Background: a tracked pool cleaner has one of these at each side of its pump end. The near one is driven from inside and passes the drive on to a gear. One design must serve both sides. Distances run outwards from the tub's side wall.

- Track: runs on a 103 mm diameter, from about 3 mm outwards.
- Pinion: 22 teeth, module 1.5, axis 30 mm from the wheel's, teeth from 5.4 to 13.6 mm. It must work inside the wheel, with 1 mm free beyond its end. Up to 139 N at the teeth.
- Gear: 28 teeth, module 2, axis 74 mm away, teeth from 18.8 to 29.2 mm. Up to 141 N.
- Axle: fixed, with a collar face at 14.0 mm and a clip at 36.3 mm.
- Two bushes: 10.08 mm outside, 6.5 mm long under a 14.8 x 1 mm flange.
- Outer rim: seats at 30.5 mm, held by three 4 mm thread-forming screws on a 27 mm radius.
- Pool water; 100,000 a year.

The centre distances settle the teeth: 30 mm with a 22-tooth pinion gives an internal ring of 62, and 74 mm with a 28-tooth gear gives an outer band of 46.

I put the two on opposite sides of one 2.3 mm web. The ring then draws one way and the band the other, with no slides. The web stands 1.6 mm beyond the pinion's end. ABS shrinks little and evenly, which keeps a 103 mm ring round, and it is a different plastic from the usual acetal gears.

The band is cored to about 2.2 mm under its tooth roots, and six 1.8 mm ribs tie it to the hub. Three of them run through the screw bosses, which have 3.3 mm pilot holes. A bush presses in from each end of the hub. Over both flanges the stack is 21.8 mm in a 22.3 mm space, so the wheel floats by 0.5 mm and cannot bind.

The model, in CadQuery:

```python
"""Large wheel. z runs outwards from its inner face, which lies 3 mm outside the tub's side wall."""

from math import acos, cos, pi, radians, sin, tan
import cadquery as cq

THIN = 2.4  # nominal wall
FINE = 0.7  # draft of teeth, ribs and bosses
PIN_DRAFT = 0.6  # draft of core pins and cores
PILOT = 3.3
BOSS = 8
MODULE, BACKLASH = 2, 0.3
LARGE_TEETH = 46
RING_MODULE = 1.5
RING_TEETH = 62
LARGE_R = 51.5
FLANGE_W = 14.5
WHEEL_W = 27.5
WEB = FLANGE_W - THIN + 0.1
HUB_END = 32
HUB_R = 7.5
RIM_SCREW_R, RIM_SCREWS = 27, 3
BUSH_D = 10
BUSH_L = 7.5
BUSH_LIP = 1


def lean(height, angle):
    return height * tan(radians(angle))


def turned(*corners):
    """A body of revolution about Z through corners (radius, z)."""
    return cq.Workplane("XZ").polyline(corners).close().revolve(360, (0, 0, 0), (0, 1, 0))


def peg(d, tip, root, draft=FINE):
    """A round boss that is d across at z = tip and grows towards z = root."""
    return turned((0, tip), (d / 2, tip), (d / 2 + lean(abs(tip - root), draft), root), (0, root))


def pilot(mouth, end):
    """The cored hole for a thread-forming screw."""
    return peg(PILOT, mouth, end, draft=-PIN_DRAFT)


def pad(x, y, length, width, root, tip, draft=FINE):
    """A block or rib that is length x width at z = root and shrinks towards z = tip."""
    return cq.Workplane("XY", origin=(x, y, root)).rect(length, width).extrude(tip - root, taper=draft)


def teeth(z, module, count, inset=0.0, ring=False):
    """A 20 degree involute outline with a tooth on +x; for a ring, the outline of its hollow."""
    pitch_r, way = module * count / 2, -1 if ring else 1
    base = pitch_r * cos(radians(20))
    tip, root = pitch_r + module * (1.25 if ring else 1) - inset, pitch_r - module * (0.95 if ring else 1.25) - inset

    def flank(radius, k, side):
        pressure = acos(min(base / radius, 1))
        half = (pi * module - way * BACKLASH) / (4 * pitch_r) + tan(radians(20)) - radians(20) - tan(pressure) + pressure - inset / radius
        angle = 2 * pi * k / count + side * half
        return radius * cos(angle), radius * sin(angle)

    profile = cq.Workplane("XY", origin=(0, 0, z)).moveTo(*flank(root, 0, -1))
    for k in range(count):
        profile = (
            profile.threePointArc(flank(pitch_r, k, -1), flank(tip, k, -1))
            .lineTo(*flank(tip, k, 1))
            .threePointArc(flank(pitch_r, k, 1), flank(root, k, 1))
        )
        if k < count - 1:
            profile = profile.lineTo(*flank(root, k + 1, -1))
    return profile.close().val()


def toothed(module, count, root, tip, ring=False):
    """Teeth from z = root to z = tip, true at mid face and drafted towards tip."""
    inset = lean(abs(tip - root), FINE) / 2
    outlines = [teeth(z, module, count, way * inset, ring) for z, way in ((root, -1), (tip, 1))]
    return cq.Workplane(obj=cq.Solid.makeLoft(outlines, True))


def wheel_body(radius, count, hub_end):
    """Inner flange, web, toothed band and hub: what all track wheels share."""
    band_r = MODULE * (count / 2 - 1.25) - 2.2
    wheel = (
        turned((0, WEB), (radius - THIN - 0.2, WEB), (radius - THIN, 0), (radius - 0.6, 0), (radius - 0.2, 0.4), (radius, FLANGE_W), (0, FLANGE_W))
        .union(toothed(MODULE, count, FLANGE_W, WHEEL_W))
        .cut(peg(2 * band_r - 0.4, FLANGE_W, WHEEL_W))
        .union(peg(2 * HUB_R - 0.5, hub_end, FLANGE_W))
    )
    rib = pad((band_r + HUB_R) / 2, 0, band_r - HUB_R + 2, 1.8, FLANGE_W, WHEEL_W - 3)
    for k in range(2 * RIM_SCREWS):
        wheel = wheel.union(rib.rotate((0, 0, 0), (0, 0, 1), 180 * k / RIM_SCREWS))
    boss = peg(BOSS - 0.4, WHEEL_W, FLANGE_W).translate((RIM_SCREW_R, 0, 0))
    hole = pilot(WHEEL_W, FLANGE_W).translate((RIM_SCREW_R, 0, 0))
    for k in range(RIM_SCREWS):
        angle = 360 * k / RIM_SCREWS
        wheel = wheel.union(boss.rotate((0, 0, 0), (0, 0, 1), angle)).cut(hole.rotate((0, 0, 0), (0, 0, 1), angle))
    return wheel


wheel = wheel_body(LARGE_R, LARGE_TEETH, HUB_END)
wheel = wheel.union(cq.Workplane("XY").circle(LARGE_R - THIN / 2).extrude(WEB))
wheel = wheel.cut(toothed(RING_MODULE, RING_TEETH, 0, WEB, ring=True))  # the pinion's ring
seat, depth = BUSH_D / 2, BUSH_L - BUSH_LIP + 0.2  # a bush from each end; the axle's collar and clip keep them in
wheel = wheel.cut(
    turned((0, WEB), (seat + 0.4, WEB), (seat, WEB + 0.4), (seat, WEB + depth), (seat - 0.5, (WEB + HUB_END) / 2), (seat, HUB_END - depth),
           (seat, HUB_END - 0.4), (seat + 0.4, HUB_END), (0, HUB_END))
)

result = wheel
```
